Dealers unload a 1,270 kg robot with a lift truck whose forks measure 100 × 40 mm, and this piece, one on each side of the robot's foot, takes one fork. It sits on two flat pads with M16 threads 300 mm apart; taking the midpoint between the threads as datum, the pads are 64 mm long and 96 mm wide, centred 16 mm inward of the thread line, and floor anchors with 42 mm faces stand 220 mm to either end and 42 mm inward. Each thread may see 6.5 kN upward when the load hangs unevenly, and 400 pieces are needed a year.

The fork needs a closed tunnel that can be pulled upward. Rectangular hollow section in S355 is that tunnel already, so the piece is only sawn, chamfered, drilled and painted.

The section is 140 × 80 × 8 mm, with 124 × 64 mm inside. The M16 heads stand 16 mm high on the floor, which leaves 48 mm for a 40 mm fork. Holes of 25 mm in the roof let the 24 mm heads and the key through; the floor has 17.5 mm holes.

At 380 mm long it covers both pads and ends 9 mm short of the anchors' faces. A screw at 6.5 kN bends the floor between the side walls. The floor ends 40 mm past the screw, so a strip 80 mm wide counts, less the screw's hole. The side walls are no thicker than the floor and hold its edges only in part. With the edges quite free to turn, and 132 mm between the middles of the walls, the stress is 6,500 × 132 / 4 / 667 mm³ = 322 MPa. That is the most it can be, and S355 yields at 355 MPa.

The part in CadQuery (millimetres):

```python
"""Fork pocket."""

import cadquery as cq

EDGE = 0.5  # chamfers of turned and milled edges
CLEAR = {3: 3.4, 4: 4.5, 5: 5.5, 6: 6.6, 8: 9, 10: 11, 12: 13.5, 16: 17.5, 20: 22}
FORK_POCKET = (380, 140, 80, 8)
POCKET_SCREWS = (-150, 150)

length, width, height, wall = FORK_POCKET
spots = [(x, 0) for x in POCKET_SCREWS]

inside = (
    cq.Workplane("XY", origin=(0, 0, height / 2))
    .box(length, width - 2 * wall, height - 2 * wall)
    .edges("|X")
    .fillet(wall)
)
pocket = (
    cq.Workplane("XY", origin=(0, 0, height / 2))
    .box(length, width, height)
    .edges("|X")
    .fillet(2 * wall)
    .faces("<X or >X")
    .edges()
    .chamfer(EDGE)
    .cut(inside)
)

# the screws go in through the roof
screw_holes = cq.Workplane("XY").pushPoints(spots).circle(CLEAR[16] / 2).extrude(wall + 1)
roof_holes = (
    cq.Workplane("XY")
    .workplane(offset=height)
    .pushPoints(spots)
    .circle(25 / 2)
    .extrude(-(wall + 1))
)

result = pocket.cut(screw_holes).cut(roof_holes)
```
